- Closes one end of the plinth under a 2.4 t cabinet, between a fork pocket and the cabinet's corner, and takes the floor brackets.
- Datum: the fork pocket's outer side is x = 0, the floor is z = 0.
- It is welded to that side and to the deck's underside at z = 48.
- The deck's side flange has its inner face at x = 315, with a 4 mm inside radius where it meets the deck.
- Two M10 bracket bolts, at x = 64 and 219, z = 23, each loaded with 1 kN, along the wall or square to it.
- At one corner of the cabinet a 25 mm drain hose runs out through this wall, centred on x = 301, z = 22.
- Dry hall, occasional drips.
- 1,200 a year: four per cabinet, front and rear, left and right.

One flat plate can serve all four corners if it is turned over for the opposite hand, so it has no folds. I laser it from 4 mm S235, weld it in and powder coat it with the frame. Along the wall, 1 kN bears with 25 MPa; square to it, a 70 mm strip bends with 25,000 / 187 = 134 MPa. The holes are 11 mm.

The plate is 311 mm long and stops at x = 311, where the deck's inside radius begins. Its lower outer corner is cut away from x = 287 and up to z = 38. With the deck's flange, that leaves an opening 28 mm wide for the 25 mm hose, and 3.5 mm over it. A tongue 10 mm high remains above, so the weld to the deck runs the full length. The three corners without a hose get the same cut, which keeps it to one part.

The model, in CadQuery:

```python
"""Plinth end, drawn flat.

x = 0 is the first bolt hole, 64 mm out from the fork pocket's side; y is the height above the floor, and z the plate's thickness.
"""

import cadquery as cq

WIDTH = 1650
PLATE = 4
DECK_Z = 52
PLINTH_H, FORK_X, FORK_W = DECK_Z - PLATE, 404, 204
NOTCH_X, NOTCH_H, ANCHOR_D, ANCHOR_Z, ANCHOR_X, ANCHOR_PITCH = 793, 38, 11, 23, 570, 155

start, end = FORK_X + FORK_W / 2 - ANCHOR_X, WIDTH / 2 - 2 * PLATE - ANCHOR_X

result = (
    cq.Workplane("XY")
    .polyline(
        [
            (start, 0),
            (NOTCH_X - ANCHOR_X, 0),
            (NOTCH_X - ANCHOR_X, NOTCH_H),
            (end, NOTCH_H),
            (end, PLINTH_H),
            (start, PLINTH_H),
        ]
    )
    .close()
    .pushPoints([(k * ANCHOR_PITCH, ANCHOR_Z) for k in (0, 1)])
    .circle(ANCHOR_D / 2)
    .extrude(PLATE)
)
```
